- Carries thrust from an air piston to a yoke plate outside the cylinder.
- Datum: the piston's front clamping face, with plus toward the yoke.
- Piston: 14 mm bore, 16.8 mm long, behind the datum. It must be held firmly and sealed to the rod. Free room ends at −34.3 mm.
- Bush and seal: 20 mm bore; the wiper needs an unbroken round surface up to +50.7 mm.
- Yoke: rests at +60.7 mm, in a 19 H8 seat 2 mm deep. An M12 screw comes through it and reaches 28.2 mm into the rod.
- A spanner must be able to hold the rod near the yoke.
- Loads: 7,854 N push, 7,540 N pull, 12.9 N·m bending at the bush.
- Damp workshop air; 5,000 a year.

420 stainless, bought hardened and tempered, resists damp air and needs no heat treatment after turning. The 20 mm running face is ground for seal and bush; bending there is 12.9 N·m / 785 mm³ = 16 MPa.

The piston sits against a shoulder on a 14 mm seat with an O-ring groove. The seat is 16 mm long, 0.8 mm shorter than the piston, so a nut on the M12 tail clamps the piston and not the rod. At 50 N·m the 9.5 mm thread relief carries about 294 MPa. Adding the whole pull gives 400 MPa, half the bar's 800 MPa strength.

At the yoke end, a plain bore 10 mm deep comes before the M12 thread. The screw stretches there and keeps its preload. Flats 17 mm apart start at +50.7 mm, where the wiper's travel ends. A 20° nose leads the rod through the seal.

The model, in FreeCAD:

```python
"""Piston rod. Shoulder on z = 0, yoke end toward +z."""

import math
import FreeCAD as App
import Part
from FreeCAD import Vector

STROKE = 25
BARREL_L = 24 + STROKE
COVER_T = 21.5
BODY_L = BARREL_L + 2 * COVER_T
YOKE_GAP = 9  # a pinch point, which the machine that carries the cylinder guards
EDGE = 0.3  # broken edges
LEAD_IN = 0.5
FLOOR_Z = 22.5  # the chamber's floor, on which the buffers land
GROOVE_W, GROOVE_DEPTH = 2, 1.15  # depth from the sealed face
ROD_D = 20
ROD_PLAY = 0.04  # off the rods
PISTON_HALF = (BODY_L - 2 * FLOOR_Z - STROKE) / 2  # over the buffers
RIM_HALF = 6.8
PISTON_Y = FLOOR_Z + PISTON_HALF
YOKE_Y = BODY_L + YOKE_GAP
ROD_L = YOKE_Y - PISTON_Y - RIM_HALF
SEAT_D = 14
SEAT_L = 16
ROD_THREAD, ROD_PITCH = 12, 1.75  # both ends; the tapped one is ISO 21287 KF M12
STRETCH_D, STRETCH_L = 12.5, 10  # a plain bore ahead of the thread, in which the screw stretches and so keeps its preload
ROD_THREAD_L, ROD_DRILL_L = 32, 37  # from the rod's end
STUD_L, RELIEF_D, RELIEF_L = 16.5, 9.5, 3
ROD_FLATS, FLATS_L = 17, 10  # a spanner fits behind the yoke
PILOT_D, PILOT_L, PILOT_EDGE = 19, 2.5, 0.4  # centres the yoke in an H8 seat
NOSE_ANGLE = 20  # lead-ins of the rods, for seal and bushes


def tan(degrees):
    return math.tan(math.radians(degrees))


def turned(*points):
    """A solid of revolution about z through (radius, z) points."""
    profile = [Vector(0, radius, z) for radius, z in points]
    face = Part.Face(Part.makePolygon(profile + profile[:1]))
    return face.revolve(Vector(0, 0, 0), Vector(0, 0, 1), 360)


def bore_cut(d, mouth_z, floor_z, lead=0.0, point=0.0):
    """A hole from mouth_z to floor_z, with a 45 degree lead-in, and a drill point of the given angle."""
    way, r = math.copysign(1, floor_z - mouth_z), d / 2
    mouth = [(r + lead, mouth_z), (r, mouth_z + way * lead)] if lead else [(r, mouth_z)]
    return turned((0, mouth_z), *mouth, (r, floor_z), (0, floor_z + (way * r / tan(point / 2) if point else 0)))


r, seat, pilot = ((size - ROD_PLAY) / 2 for size in (ROD_D, SEAT_D, PILOT_D))
stud, relief, end = ROD_THREAD / 2, RELIEF_D / 2, -SEAT_L - STUD_L
groove = SEAT_D / 2 - GROOVE_DEPTH
rod = turned(
    (0, end), (relief, end), (stud, end + stud - relief), (stud, -SEAT_L - RELIEF_L), (relief, -SEAT_L - RELIEF_L), (relief, -SEAT_L),
    (seat - LEAD_IN, -SEAT_L), (seat, -SEAT_L + LEAD_IN),
    (seat, (-SEAT_L - GROOVE_W) / 2), (groove, (-SEAT_L - GROOVE_W) / 2),  # O-ring groove
    (groove, (-SEAT_L + GROOVE_W) / 2), (seat, (-SEAT_L + GROOVE_W) / 2),
    (seat, 0), (r - EDGE, 0), (r, EDGE),
    (r, ROD_L - PILOT_L - (r - pilot) / tan(NOSE_ANGLE)), (pilot, ROD_L - PILOT_L), (pilot, ROD_L - PILOT_EDGE), (pilot - PILOT_EDGE, ROD_L), (0, ROD_L))
for y in (ROD_FLATS / 2, -ROD_FLATS / 2 - ROD_D):  # spanner flats
    rod = rod.cut(Part.makeBox(ROD_D, ROD_D, FLATS_L, Vector(-ROD_D / 2, y, ROD_L - FLATS_L)))
rod = rod.cut(bore_cut(STRETCH_D, ROD_L, ROD_L - STRETCH_L, lead=EDGE, point=140))
rod = rod.cut(bore_cut(ROD_THREAD, ROD_L, ROD_L - ROD_THREAD_L))
rod = rod.cut(bore_cut(ROD_THREAD - ROD_PITCH, ROD_L, ROD_L - ROD_DRILL_L, point=140))

result = rod
Part.show(result)
```
